This part keeps a foot on the pedal of an exercise bike; two per bike, so 40,000 a year.

Distances run outward from the crank face, heights from the pedal's axis. The tread is 12.5 mm high. On the crank side, the pedal has a round neck 18 mm across, with room for the strap from 8.5 to 13 mm. On the outer side, at 110.5 mm, a flat neck 17 mm wide and 3 mm high stands on the axis, and behind it, after a 3.5 mm gap, an oval head 30 mm wide, 52 mm high and 3.6 mm thick.

Shoes are up to 90 mm wide and 55 to 70 mm high at the instep. The user sets the fit by hand, without tools. The load is only the weight of foot and shoe, about 20 N. Expect sweat and daily handling.

The strap has to stretch over a 30 mm head and then sit behind it, so it must be rubber. EPDM stands up to sweat. Nothing in the shape needs a mould: it is cut flat from 3 mm sheet and takes its arch when it is fitted.

The band over the foot is 50 mm wide, to spread the pressure, with two 5 mm slots along it. Both tails narrow to 32 mm. The inner one has a 19.2 mm hole that turns freely on the round neck. The outer one has five slots, 18 x 4 mm and 12 mm apart, which button over the head and let the strap out by 48 mm.

In the tightest slot, the arch stands about 50 mm above the tread and is 98 mm wide inside. The weakest section, beside the round hole, is 12.8 x 3 mm; 20 N gives 0.5 MPa.

CAD program (OpenSCAD, mm):

```openscad
// Strap. x along the spindle, y up; the arch is wide and slotted, the tails are narrow.

$fn = 96;
eps = 0.1;

STRAP_T = 3;
STRAP_W = 50;
STRAP_TAIL = 32;
STRAP_Y = [12.5, 110.5];
STRAP_RISE = 14;
STRAP_DROP = [18, 62];
STRAP_SLOTS = [9, 5, 25];
STRAP_HOLES = [  // place, height, width, corner
    [[0, 19.2, 19.2, 9.5]],
    [for (k = [0:4]) [-12 * k, 4, 18, 1.5]]
];

r = (STRAP_Y[1] - STRAP_Y[0]) / 2;
centre = [(STRAP_Y[0] + STRAP_Y[1]) / 2, STRAP_RISE, 0];
spread = STRAP_SLOTS[0];
width = STRAP_SLOTS[1];
slots_from = STRAP_SLOTS[2];
tail_corner = 5;

module arch() {
    rotate_extrude(angle = 180, $fn = 192)
        translate([r + STRAP_T / 2, 0])
            square([STRAP_T, STRAP_W], center = true);
}

module slots() {
    rotate([0, 0, slots_from])
        rotate_extrude(angle = 180 - 2 * slots_from, $fn = 192)
            for (z = [-spread, spread])
                translate([r + STRAP_T / 2, z])
                    square([STRAP_T + 2 * eps, width], center = true);
}

module tail_profile(drop) {
    hull() {
        translate([0, -STRAP_TAIL / 2])
            square([STRAP_RISE, STRAP_TAIL]);
        for (side = [-1, 1])
            translate([tail_corner - drop, side * (STRAP_TAIL / 2 - tail_corner)])
                circle(r = tail_corner);
    }
}

module hole_profile(hole_height, hole_width, corner) {
    offset(r = corner)
        offset(delta = -corner)
            square([hole_height, hole_width], center = true);
}

module tail(drop, holes) {
    rotate([90, 0, 90])
        linear_extrude(height = STRAP_T)
            difference() {
                tail_profile(drop);
                for (hole = holes)
                    translate([hole[0], 0])
                        hole_profile(hole[1], hole[2], hole[3]);
            }
}

module strap() {
    translate(centre)
        difference() {
            arch();
            slots();
        }

    tail_x = [STRAP_Y[0] - STRAP_T, STRAP_Y[1]];
    for (i = [0:1])
        translate([tail_x[i], 0, 0])
            tail(STRAP_DROP[i], STRAP_HOLES[i]);
}

strap();
```
